Design a hanger for a small air receiver inside a drone's washing module; two hold each receiver, 240 a year in all.

The receiver is an aluminium cylinder, 62 mm across and 102 long, lying level. Use its axis as datum. A tube fitting 7 mm across stands up from it, 38 mm from its middle toward one end, and reaches 38 above the axis. The sheet-metal chassis is above it, underside at 78.5, with a 3.4 mm hole straight over the axis for each hanger, 30 mm either side of the receiver's middle. The receiver goes up into place with its hangers already on. A flange hangs down from the chassis 7.5 mm outboard of each hole's centre, so keep the hanger narrow along the cylinder. On one side the housing's wall stands upright alongside the cylinder, 33.1 mm from the axis.

The receiver weighs 62 g. A 3 g landing makes that 1.8 N in any direction, shared by the two. The space is damp, at 0 to 45 °C.

Less than 1 N each is almost no load, so the shape is about reach, not strength. PA12 powder printing makes ring and stem in one piece with no tool.

A closed ring 7 mm wide and 1.6 thick slips over the cylinder's end. Both rings go on from the end without the tube fitting, which neither can pass; the first stops 1 mm short of it. Its 62.2 bore leaves 0.1 mm all round for glue, so there is no clamp screw to loosen. With 3.5 mm on each side of the hole's centre it clears the chassis' flange by 4. Its outside, 32.7 from the axis, leaves only 0.4 to the housing's wall. In a sideways 3 g landing the stem lets it swing about 1 mm, so it touches that wall, but with less than 1 N, which harms neither.

The stem rises to the chassis and is only 4 mm thick in its middle. A sideways 0.9 N at the cylinder's axis acts 62 mm below the top of this thin length, and bends it with about 3 MPa. It spreads into the ring on a 12 mm radius. At the top it thickens to 8 mm for 12 mm, round a 2.3 pilot 9.5 deep, where a 2.9 thread-forming screw comes down through the chassis.

The model, in build123d:

```python
"""Air strap."""

from functools import cache
from math import radians, sin, tan
from build123d import *

ADD = Mode.ADD
CUT = Mode.SUBTRACT
DOWN = (0, 0, -1)
RIGHT = (1, 0, 0)
PILOT = {2.2: 1.75, 2.9: 2.3}  # thread-forming screws in PA12
WALL = 1.6
SHEET = 1.52
BOND_GAP = 0.1
CHASSIS_Z = 173
AIR_STORE_AT = (0, 99.5, 93)
AIR_STORE_D = 62
STRAP_W = 7


def outline(points, plane=Plane.XY):
    """A face through corners (u, v) or (u, v, radius)."""
    corners, runs = [Vector(*p[:2]) for p in points], []
    for k, corner in enumerate(corners):
        r = points[k][2] if len(points[k]) > 2 else 0
        a, b = (corners[k - 1] - corner).normalized(), (corners[(k + 1) % len(corners)] - corner).normalized()
        half = radians(a.get_angle(b)) / 2
        runs.append([corner + a * (r / tan(half)), corner + (a + b).normalized() * (r / sin(half) - r), corner + b * (r / tan(half))] if r else [corner])
    edges = []
    for run, following in zip(runs, runs[1:] + runs[:1]):
        if len(run) == 3:
            edges.append(Edge.make_three_point_arc(*run))
        if (following[0] - run[-1]).length > 1e-5:
            edges.append(Edge.make_line(run[-1], following[0]))
    return plane * Face(Wire(edges))


def both_sides(half):
    return half + [(-p[0], *p[1:]) for p in reversed(half)]


def span(half, middle=0):
    return middle - half, middle + half


def slab(points, between, along="z", mode=ADD):
    """Extrudes an outline: (x, y) along z, (y, z) along x, or (x, z) along y."""
    low, high = sorted(between)
    plane = {"z": Plane.XY.offset(low), "x": Plane.YZ.offset(low), "y": Plane.XZ.offset(-high)}[along]
    return extrude(outline(points, plane), high - low, dir=plane.z_dir, mode=mode)


def posts(points, way, d, length, mode=ADD):
    add([Solid.make_cylinder(d / 2, length, Plane(p, z_dir=way)) for p in points], mode=mode)


def holes(points, way, d, depth):
    posts(points, way, d, depth, CUT)


@cache
def make_air_strap():  # hangs the air receiver from the chassis
    r, top = AIR_STORE_D / 2 + BOND_GAP, CHASSIS_Z - SHEET - AIR_STORE_AT[2]
    with BuildPart() as strap:
        slab(both_sides([(4, top), (4, top - 12), (2, top - 16), (2, r + 8, 12), (12, r - 2)]), span(STRAP_W / 2), "x")
        posts([(-STRAP_W / 2, 0, 0)], RIGHT, 2 * (r + WALL), STRAP_W)
        holes([(-STRAP_W / 2, 0, 0)], RIGHT, 2 * r, STRAP_W)
        holes([(0, 0, top)], DOWN, PILOT[2.9], 9.5)
    return strap.part


result = make_air_strap()
```
